This ring lines a cut-out in a vehicle's side wall and carries a top-hung door. Positions are from the cut-out's centre and the wall's outer face.

- Cut-out: 635 × 381 mm, corners R83.5. Cover its edge by at least 15 mm, with a flat seat for butyl tape.
- Door leaf: 616.8 × 362.8 mm, corners R74.4, its face 6.5 mm in front of the wall. Keep a 5.6 mm gap all round.
- A rear ring, 631 × 377 mm outside with R81.5 corners, is welded on with its front face 21.5 mm behind the wall. Twelve No. 8 screws through that ring, 29.8 mm behind the wall's face, hold both rings to the framing round the cut-out.
- Hinge: six 3.2 mm rivets along the top at x = ±30, ±130 and ±200, 7 mm behind the wall. They carry up to 200 N outward.
- One No. 8 screw enters the wall at x = 276, y = 186.
- Rain runs down the wall; lead it past the gap.
- 20,000 a year.

A constant section all round suits an extrusion: 6063 aluminium, bent soft, drilled, then aged to T6 and powder coated after welding. The section is 22.5 mm deep across the bend and its mean corner radius is 91 mm, about four times that, which the planned bender needs.

The web is 1.5 mm thick and 631 × 377 mm outside, so it enters the cut-out with 2 mm a side. The rivet holes are countersunk from outside to keep heads out of that clearance. The flange reaches 19 mm past the cut edge, and thins from 2.4 to 1.2 mm at its rolled rim. A 3 mm wide bead rises level with the leaf and turns wall water aside.

The butt seam is at top centre, 30 mm from the nearest rivets. The sill has no holes, so water can only leave outward.

CAD program (CadQuery, mm):

```python
"""Frame."""

from math import cos, radians, sin
import cadquery as cq

CUTOUT_W, CUTOUT_H, CUTOUT_FIT = 635, 381, 2  # standard 25 x 15 in cut-out; the web is flush outside, and the rear ring is shimmed at its screws
CUTOUT_R = 83.5
CORNER_X, CORNER_Y = CUTOUT_W / 2 - CUTOUT_R, CUTOUT_H / 2 - CUTOUT_R
WALL, EDGE_R, SEALANT = 1.5, 0.4, 0.2  # extrusions: wall, corner radius, bond line
SEAM = 0.4  # the butt seam is welded shut from behind; the weld isn't drawn
WEB_R = CUTOUT_R - CUTOUT_FIT
SILL_R = WEB_R - WALL
FLANGE_R, FLANGE_T, FLANGE_RIM, FLANGE_ROLL, BEAD_W = CUTOUT_R + 19, 2.4, 1.2, 10, 3
SCREW_R, SCREW_ANGLE = CUTOUT_R + 6, 62  # the one screw in the flange
LIP_T = 2
MOUNT_D = 4.5
FACE_Z = 6.5
PANEL_Z = FACE_Z - WALL - SEALANT
RIVET_HOLE = 3.4
RIVET_SINK = 5.4
RIVET_Z = -7
HOLE_DEPTH = 3
WEB_RIVETS = (-200, -130, -30, 30, 130, 200)
STOP_T = 2
CAM_OFFSET = 3
STRIKE_T = 3.6
PULL_T = 2
LOCK_L, END_PLAY = 28.6, 0.3  # standard 1 1/8 in body
KNOB_PLAY = 0.1
THUMB_L = LOCK_L + END_PLAY - PULL_T - KNOB_PLAY
SHOULDER_Z = PANEL_Z - THUMB_L - KNOB_PLAY
CAM_Z = SHOULDER_Z - STOP_T
LIP_BACK = CAM_Z - CAM_OFFSET + STRIKE_T
LIP_Z = LIP_BACK + LIP_T
SCREW_AT = (CORNER_X + SCREW_R * cos(radians(SCREW_ANGLE)), CORNER_Y + SCREW_R * sin(radians(SCREW_ANGLE)), FLANGE_T)


def frame_section():
    """Web, raised drip bead and a flange that rolls off toward the wall."""
    roll, rim = (FLANGE_R - FLANGE_ROLL, FLANGE_T), (FLANGE_R, FLANGE_RIM)
    bead_in, bead_out = [(r, FACE_Z - BEAD_W / 2) for r in (SILL_R, SILL_R + BEAD_W)]
    outline = (
        cq.Workplane("XY")
        .moveTo(*rim)
        .lineTo(FLANGE_R, 0)
        .lineTo(WEB_R, 0)
        .lineTo(WEB_R, LIP_Z)
        .lineTo(SILL_R, LIP_Z)
        .lineTo(*bead_in)
        .tangentArcPoint(bead_out, relative=False)
        .lineTo(SILL_R + BEAD_W, FLANGE_T)
        .lineTo(*roll)
        .tangentArcPoint(rim, relative=False)
        .close()
    )
    flange_corners = cq.selectors.BoxSelector((SILL_R, -1, -1), (FLANGE_R + 1, FLANGE_T - 1, 1))
    return cq.Sketch().face(outline.val()).vertices(flange_corners).fillet(EDGE_R)


x, y = CORNER_X + WEB_R, CORNER_Y + WEB_R
start, end = SEAM / 2, -SEAM / 2

path = (
    cq.Workplane("XY")
    .moveTo(start, y)
    .lineTo(CORNER_X, y)
    .tangentArcPoint((x, CORNER_Y), relative=False)
    .lineTo(x, -CORNER_Y)
    .tangentArcPoint((CORNER_X, -y), relative=False)
    .lineTo(-CORNER_X, -y)
    .tangentArcPoint((-x, -CORNER_Y), relative=False)
    .lineTo(-x, CORNER_Y)
    .tangentArcPoint((-CORNER_X, y), relative=False)
    .lineTo(end, y)
    .wire()
)

ring = (
    cq.Workplane("YZ", origin=(start, CORNER_Y, 0))
    .placeSketch(frame_section())
    .sweep(path)
)

web_top = cq.Plane(origin=(0, y, RIVET_Z), xDir=(1, 0, 0), normal=(0, 1, 0))
ring = (
    ring.copyWorkplane(cq.Workplane(web_top))
    .pushPoints([(rivet_x, 0) for rivet_x in WEB_RIVETS])
    .cskHole(RIVET_HOLE, RIVET_SINK, 90, HOLE_DEPTH)
)
ring = (
    ring.copyWorkplane(cq.Workplane("XY", origin=SCREW_AT))
    .pushPoints([(0, 0)])
    .hole(MOUNT_D, HOLE_DEPTH)
)

result = ring
```
